The side guard of a robotic mower covers a small edge-trimming cutter, carries it, and slides along garden walls.

Datum: the middle one of three mounting points under the mower's floor. X forward, Y outwards, Z up.

- Mounting points for 4.2 mm screws: X −72, 0 and 69.
- Cutter motor: 36 mm across, axis at X 13, Y 76, top at Z −5.5. Its blades sweep a 48 mm radius at Z −69.
- The cutter's floor (0.6 kg with motor) is screwed up against Z −13.5 at (−83, 118), (113, 119), (−23, 76) and (67, 76). Its own lip screens the blades' outer side down to Z −71, and a comb closes them in below.
- Outer face: 20 mm at most beyond the blades.
- The front wheel begins at X 95 and reaches Y 99, and its hub Y 103.5 ahead of X 177. A skirt begins behind X −126; inside Y 56 its deck begins behind X −85.
- A castor wheel swings within 62 mm of (−123, 27), up to Z −25. The main cutter's shield reaches Y 22, up to Z −37.
- Fill a shell notch from X −12 to 58, up to Z 37.
- Pass a 15 mm plug at (−30, −10), and a screwdriver at (−57, 30) and (65, 30).
- Inner side open for grass.
- Sun, rain, knocks.
- 30,000 a year.

Walls will scrape and knock this part all its life, so it is moulded in PP, which gives and recovers, with a 3 mm wall. Plain PP turns brittle in the sun, so the grade must be black and UV-stabilised.

The blades reach Y 76 + 48 = 124. The outer face stands at Y 140 and leaves 16 mm of grass. The side runs on forwards beside the wheel as a narrow nose, which ends 14 mm short of the hub. Five grooves, 1.4 mm wide and 0.6 to 1 mm deep, run along the face; a slide in the mould forms them.

Four bosses hang from the deck to carry the cutter's floor. Six ribs, 2.2 mm thick, run outwards under the deck and take the cutter's weight and side knocks towards the three mounting screws. The inner side is left open for the grass.

A hood on the deck, 34 mm high with a 3 mm blend at its foot, fills the shell's notch. A 22 mm hole passes the plug, and two 9 mm holes let a screwdriver through.

The model, in build123d:

```python
"""Edge guard, drawn in the mower's frame: x runs forward, y to the left, z up; the origin lies under the front axle, 16 mm below the ground on which the wheels stand.
The brief's datum is at (-205, -94, 135) here, and its Y runs towards -y."""

import math
from build123d import *

GUARD_WALL = 3
DRAFT, CORE_DRAFT = 1, 0.6
FLOOR_Z = 135  # underside of the mower's floor; skirt and guard are screwed against it
BIG, MID, SMALL = 4.2, 3.5, 2.9  # thread-forming screws
PILOT = {BIG: 3.3, MID: 2.8, SMALL: 2.3}
BOSS = {BIG: 8.6, MID: 7.2, SMALL: 6}
CLEAR = {BIG: 4.6, MID: 3.9, SMALL: 3.3}
BLOCK_X, BLOCK_TOP, BLOCK_BLEND = (-214, -150), 169, 3  # the hood over the edge motor, in its notch of the shell
SHELL_SCREWS = [(-262, 124, 246), (-140, 124, 243), (90, 123, 196)]  # x, y, height of the seat
DRIVER_HOLE = 9  # in the decks of skirt and guard, under the shell's screws
GUARD_Y = -234
GUARD_Z = 72
GUARD_PLAN = [(-330, -40, 0), (-330, -199, 9), (-308, GUARD_Y, 16), (-66, GUARD_Y, 16), (-31, -195, 9), (-122, -195, 3), (-122, -40, 0)]
GUARD_GROOVES = [101 + 4.4 * k for k in range(5)]
GUARD_NOTCH = (-244, -181)
GUARD_SCREWS = [(-277, -94), (-205, -94), (-136, -94)]
GUARD_RIBS = [(-285, -236), (-269, -236), (-254, -236), (-217, -236), (-193, -147), (-149, -236)]  # x, outer end
BASE_SEAT_Z = 121.5
BASE_SCREWS = [(-288, -212), (-92, -213), (-228, -170), (-138, -170)]
EDGE_SOCKET = (-235, -84)


def slope(degrees):
    return math.tan(math.radians(degrees))


def rect(x0, x1, y0, y1, r=0):
    return [(x0, y0, r), (x1, y0, r), (x1, y1, r), (x0, y1, r)]


def outline(corners, inset=0.0, z=0.0):
    """A closed outline through corners (x, y, radius), drawn inset."""
    if sum(a[0] * b[1] - a[1] * b[0] for a, b in zip(corners, corners[1:] + corners[:1])) < 0:
        corners = corners[::-1]
    points, bends = [Vector(c[0], c[1], z) for c in corners], []
    for k, p in enumerate(points):
        a, b = (p - points[k - 1]).normalized(), (points[(k + 1) % len(points)] - p).normalized()
        turn = math.atan2(a.cross(b).Z, a.dot(b))
        inward = Vector(-(a + b).Y, (a + b).X).normalized()
        p, r = p + inward * (inset / math.cos(turn / 2)), corners[k][2] if len(corners[k]) > 2 else 0
        r = max(r - inset * math.copysign(1, turn), 0.4) if r and abs(turn) > 1e-4 else 0
        reach = r * math.tan(abs(turn) / 2)
        bends.append((p - a * reach, p + inward * math.copysign(r / math.cos(turn / 2) - r, turn), p + b * reach, r))
    edges = []
    for k, (start, middle, end, r) in enumerate(bends):
        edges += [Edge.make_three_point_arc(start, middle, end)] if r else []
        edges.append(Edge.make_line(end, bends[(k + 1) % len(bends)][0]))
    return Wire(edges)


def ruled(sections):
    """A straight loft whose flat sides are true planes."""
    sides = []
    for side in Solid.make_loft(sections, True).faces():
        flat = side.geom_type == GeomType.BSPLINE and side.is_planar
        sides.append(Face(Wire.make_polygon([side.position_at(u, v) for u, v in ((0, 0), (1, 0), (1, 1), (0, 1))])) if flat else side)
    return Solid(Shell(sides))


def stack(corners, *levels, on=Plane.XY):
    """A solid through one outline at several levels (height, inset)."""
    return ruled([on * outline(corners, inset, z) for z, inset in levels])


def block(corners, z0, z1, inset=0.0, draft=DRAFT, on=Plane.XY):
    """A drafted prism that narrows from z0 to z1."""
    if not draft:
        return Solid.extrude(Face(on * outline(corners, inset, z0)), on.z_dir * (z1 - z0))
    return stack(corners, (z0, inset), (z1, inset + abs(z1 - z0) * slope(draft)), on=on)


def cuboid(x0, x1, y0, y1, z0, z1):
    return Solid.make_box(abs(x1 - x0), abs(y1 - y0), abs(z1 - z0), Plane((min(x0, x1), min(y0, y1), min(z0, z1))))


def turned(profile, at=(0, 0), on=Plane.XY):
    """A solid of revolution from corners (radius, height)."""
    return on * (Pos(*at) * Solid.revolve(Face(Plane.XZ * outline(profile)), 360, Axis.Z))


def post(at, z0, z1, d, draft=DRAFT, on=Plane.XY):
    """A round post from its root z0 to its tip z1, where it is d across."""
    return turned([(0, z0), (d / 2 + abs(z1 - z0) * slope(draft), z0), (d / 2, z1), (0, z1)], at[:2], on)


def pin(at, z0, z1, d, on=Plane.XY):
    return post(at, z0, z1, d, 0, on)


def rib(a, b, z0, z1, thick=1.4):
    """A rib from a to b that rises from its root z0 to its crest z1."""
    on = Plane((a[0], a[1], 0), (b[0] - a[0], b[1] - a[1], 0))
    return block(rect(0, math.dist(a[:2], b[:2]), -thick / 2, thick / 2), z1, z0, 0, -0.6, on)


def pilot(at, mouth, end, size, on=Plane.XY):
    """The cored hole for a thread-forming screw, with its lead-in."""
    way, r = math.copysign(1, end - mouth), PILOT[size] / 2
    taper = abs(end - mouth) / 2 * slope(CORE_DRAFT)
    return turned([(0, mouth - way), (r + 0.5, mouth - way), (r + 0.5, mouth), (r + taper, mouth + way * 0.6), (r - taper, end), (0, end)], at[:2], on)


def boss(at, root, tip, size, on=Plane.XY):
    return post(at, root, tip, BOSS[size], 0.6, on)


def blended(solid, r):
    """The solid with a fillet round the foot of what stands on its deck."""
    deck = next(f for f in solid.faces().filter_by(Plane.XY) if f.inner_wires())
    return solid.solid().fillet(r, deck.inner_wires()[0].edges())


def around(at, size, r=0):
    return rect(at[0] - size[0] / 2, at[0] + size[0] / 2, at[1] - size[1] / 2, at[1] + size[1] / 2, r)


def guard_body(depth=0.0):
    box = stack(GUARD_PLAN, (GUARD_Z - depth, depth), (122 - depth / 3, depth + 0.9), (FLOOR_Z - depth, depth + 7))
    hood = stack(rect(*BLOCK_X, -188, -146, 11), (125, depth), (BLOCK_TOP - 8 - depth / 3, depth + 0.7), (BLOCK_TOP - depth, depth + 6))
    return blended(box + hood, BLOCK_BLEND + depth)


def guard_opening(more=0.0):
    """The guard is open towards the main cutter and the castor."""
    inner = block([(-340, -150.5), (-289.5, -150.5), (-289.5, -70), (-100, -70), (-100, -20), (-340, -20)], 40, FLOOR_Z + 5, -more - 1.2, CORE_DRAFT)
    return inner + block(rect(-345, -105, -191, -30), 40, 121, -more - 0.6, CORE_DRAFT)


with BuildPart() as room:
    add(guard_body(GUARD_WALL))
    add([boss(p, FLOOR_Z, BASE_SEAT_Z, BIG) for p in BASE_SCREWS], mode=Mode.SUBTRACT)
    add([rib((x, -60), (x, y), FLOOR_Z, BASE_SEAT_Z + 0.5, 2.2) for x, y in GUARD_RIBS], mode=Mode.SUBTRACT)
with BuildPart() as guard:
    add(guard_body())
    add(room.part, mode=Mode.SUBTRACT)
    add(guard_opening(), mode=Mode.SUBTRACT)
    add([cuboid(-340, -20, -240, -227, z, z + 1.4) - block(GUARD_PLAN, 90, 130, 1.5, 0) for z in GUARD_GROOVES], mode=Mode.SUBTRACT)
    add([pilot(p, BASE_SEAT_Z, FLOOR_Z - 2, BIG) for p in BASE_SCREWS] + [pin(p, 125, 140, CLEAR[BIG]) for p in GUARD_SCREWS], mode=Mode.SUBTRACT)
    add(block(around(GUARD_NOTCH, (4, 9), 1.5), FLOOR_Z + 1, FLOOR_Z - 1.2), mode=Mode.SUBTRACT)
    add([pin(EDGE_SOCKET, 125, 140, 22), *[pin((x, -y), 125, 140, DRIVER_HOLE) for x, y, _ in SHELL_SCREWS[:2]]], mode=Mode.SUBTRACT)

result = guard.part
```
